Design the pinion by which a gearmotor steers a boat's trolling motor. It meshes with a steel gear of 48 teeth, module 2.5, no profile shift and 16 mm face, on centres 97.5 mm apart. The motor's shaft offers a seat of 11.02 mm diameter and 20 mm length above a 12 mm shoulder, with a 4 x 4 x 14 mm parallel key whose top is 7.1 mm from the axis. Torque is 22 N·m rated and 31 N·m at peak, in both directions, with constant small corrections while the boat holds position. The gear box is greased and sealed. We build 3,000 a year.

The centre distance leaves 30 teeth, and the face matches the gear's 16 mm. Tooth bending is mild: 31 N·m on a 37.5 mm pitch radius is 830 N, about 58 MPa.

The key seat is the tight spot. At peak, about 5 kN presses on some 2 x 10 mm of the keyway's flank, or 250 MPa. That is too near the yield of aluminium and far beyond any plastic, so the pinion is C45 steel. The bore is reamed to 11 mm for a light press on the shaft, which keeps the constant reversals from working the key loose.

The blank is turned and reamed, the keyway broached to 7.3 mm from the axis, which clears the key's top, and the teeth hobbed. They are 0.15 mm thin for backlash, so that the mesh doesn't bind when the centres come out a little close. The steel is blackened.

The model, in CadQuery:

```python
"""Steering pinion."""

import math
import cadquery as cq


def polar(r, angle):
    return r * math.cos(math.radians(angle)), r * math.sin(math.radians(angle))


PINION_BORE = 11
STEER_MODULE = 2.5
PINION_TEETH = 30
GEAR_FACE = 16
BORE_CHAMFER = 0.3


def teeth(module, count, shift=0.0, backlash=0.15):
    """The outline of a 20 degree involute spur gear, one tooth on +x."""
    pitch_r, pressure = module * count / 2, math.radians(20)
    base_r, tip_r, root_r = pitch_r * math.cos(pressure), pitch_r + module * (1 + shift), pitch_r - module * (1.25 - shift)
    involute = lambda a: math.tan(a) - a
    thick = module * (math.pi / 2 + 2 * shift * math.tan(pressure)) - backlash
    half = lambda r: math.degrees(thick / (2 * pitch_r) + involute(pressure) - involute(math.acos(min(base_r / r, 1))))
    start_r = max(base_r, root_r)
    middle_r = (start_r + tip_r) / 2
    gear = cq.Workplane("XY").moveTo(*polar(root_r, -half(start_r)))
    for k in range(count):
        at = lambda r, a: polar(r, k * 360 / count + a)
        if start_r > root_r:
            gear = gear.lineTo(*at(start_r, -half(start_r)))
        gear = (
            gear.threePointArc(at(middle_r, -half(middle_r)), at(tip_r, -half(tip_r)))
            .threePointArc(at(tip_r, 0), at(tip_r, half(tip_r)))
            .threePointArc(at(middle_r, half(middle_r)), at(start_r, half(start_r)))
        )
        if start_r > root_r:
            gear = gear.lineTo(*at(root_r, half(start_r)))
        gear = gear.threePointArc(at(root_r, 180 / count), at(root_r, 360 / count - half(start_r)))
    return gear.close()


STEER_BACKLASH = 0.15
PINION_KEYWAY = (4, 7.3)

bore_edges = cq.selectors.BoxSelector(
    (-PINION_BORE / 2 - 1, -PINION_BORE / 2 - 1, -1),
    (PINION_BORE / 2 + 1, PINION_BORE / 2 + 1, GEAR_FACE + 1),
    boundingbox=True,
)
keyway = cq.Workplane("XY").box(PINION_KEYWAY[1], PINION_KEYWAY[0], GEAR_FACE, centered=(False, True, False))

pinion = (
    teeth(STEER_MODULE, PINION_TEETH, 0, STEER_BACKLASH)
    .extrude(GEAR_FACE)
    .faces(">Z")
    .workplane(origin=(0, 0, GEAR_FACE))
    .hole(PINION_BORE)
    .faces("|Z")
    .edges(bore_edges)
    .chamfer(BORE_CHAMFER)
    .cut(keyway)
)

result = pinion
```
